This piece forms the outer half of a drum impeller and carries the pin on which that end turns. From the inner face of its own end disc, the neighbouring disc lies 43 mm toward the motor. That disc has twelve pockets, 1 mm deep and 0.98 mm wide, curved from 8.8 mm to 12.1 mm radius. The pin is ceramic, 3.92 x 17 mm, with a 2 mm wide notch centred 3 mm from its inner end. It must reach 14 mm outward from the datum into a bushing whose face lies 5.8 mm out. A fixed edge runs along the drum at 14.8 mm radius and should be approached closely but never touched; round the end disc the housing's bore is 28.4 mm. Seawater, up to 1,750 rpm, 0.16 N m if jammed; 20,000 a year.

Long thin blades need a stiff plastic that hardly swells, so this is PBT-GF30, injection moulded round the pin. The blades are 44 mm long and are drawn off endwise with 0.5 degrees of draft. A root of 1.65 mm therefore ends at 0.88 mm, which enters the pockets with 0.05 mm a side for welding.

The draft also opens the gap to the fixed edge, from 1.9 mm at the root to 2.3 mm at the tip. I accept that as the price of a straight pull.

The end disc is 26 mm across and 3 mm thick. A 7.5 mm hub runs from 5 mm inside the datum to 5 mm outside, holds 8 mm of the pin and stops 0.8 mm short of the bushing. Plastic fills the notch, so the pin can neither turn nor pull out.

The model, in OpenSCAD:

```openscad
// Outer blade row right.

$fn = 96;

DRAFT = 0.5;
BORE = 4;
SHAFT_D = 3.92;
FLAT_AT = 1.4;
IMPELLER_R = 13;
DISC_T = 3;
BLADES = 12;
ROW_PITCH = 46;
// forward-curved
BLADE_IN = [8.8, 0];
BLADE_OUT = [11.9, 2.2];
BLADE_ROOT = 1.65;
POCKET = 1;
BLADE_L = ROW_PITCH - DISC_T + POCKET;
STUB_L = 17;
STUB_IN = -3;
STUB_HUB_D = 7.5;
STUB_HUB_H = 2;
NOTCH_AT = 3;
NOTCH_L = 2;
eps = 0.01;

// A solid of revolution about Z from its (r, z) outline.
module turned(outline) {
    rotate_extrude() polygon(outline);
}

// The plastic locks into its notch.
module stub() {
    difference() {
        turned([[0, 0], [SHAFT_D / 2, 0], [SHAFT_D / 2, STUB_L - 0.3],
                [SHAFT_D / 2 - 0.3, STUB_L], [0, STUB_L]]);
        translate([0, FLAT_AT + 1, NOTCH_AT])
            cube([BORE, 2, NOTCH_L], center = true);
    }
}

// An arc-shaped slot that leaves BLADE_IN radially, drafted towards its tip.
module blade(thickness) {
    t = thickness / 2;
    tip = t - BLADE_L * tan(DRAFT);
    chord = BLADE_OUT - BLADE_IN;
    camber_r = chord * chord / (2 * chord.y);
    sweep = acos(1 - chord.y / camber_r);
    h = BLADE_L + eps; // reaches into the disc

    translate([BLADE_IN.x, BLADE_IN.y + camber_r, -BLADE_L])
        rotate(-90) {
            rotate_extrude(angle = sweep)
                polygon([[camber_r - tip, 0], [camber_r + tip, 0],
                         [camber_r + t, h], [camber_r - t, h]]);
            // rounded ends
            for (a = [0, sweep])
                rotate(a)
                    translate([camber_r, 0, 0])
                        cylinder(h = h, r1 = tip, r2 = t);
        }
}

hub = STUB_HUB_D / 2;
top = DISC_T + STUB_HUB_H;

difference() {
    union() {
        turned([[0, STUB_IN - 2], [hub - 0.1, STUB_IN - 2], [hub, 0],
                [IMPELLER_R, 0], [IMPELLER_R, DISC_T], [hub, DISC_T],
                [hub - 0.1, top], [0, top]]);
        for (i = [0 : BLADES - 1])
            rotate(i * 360 / BLADES)
                blade(BLADE_ROOT);
    }
    translate([0, 0, STUB_IN]) stub();
}
```
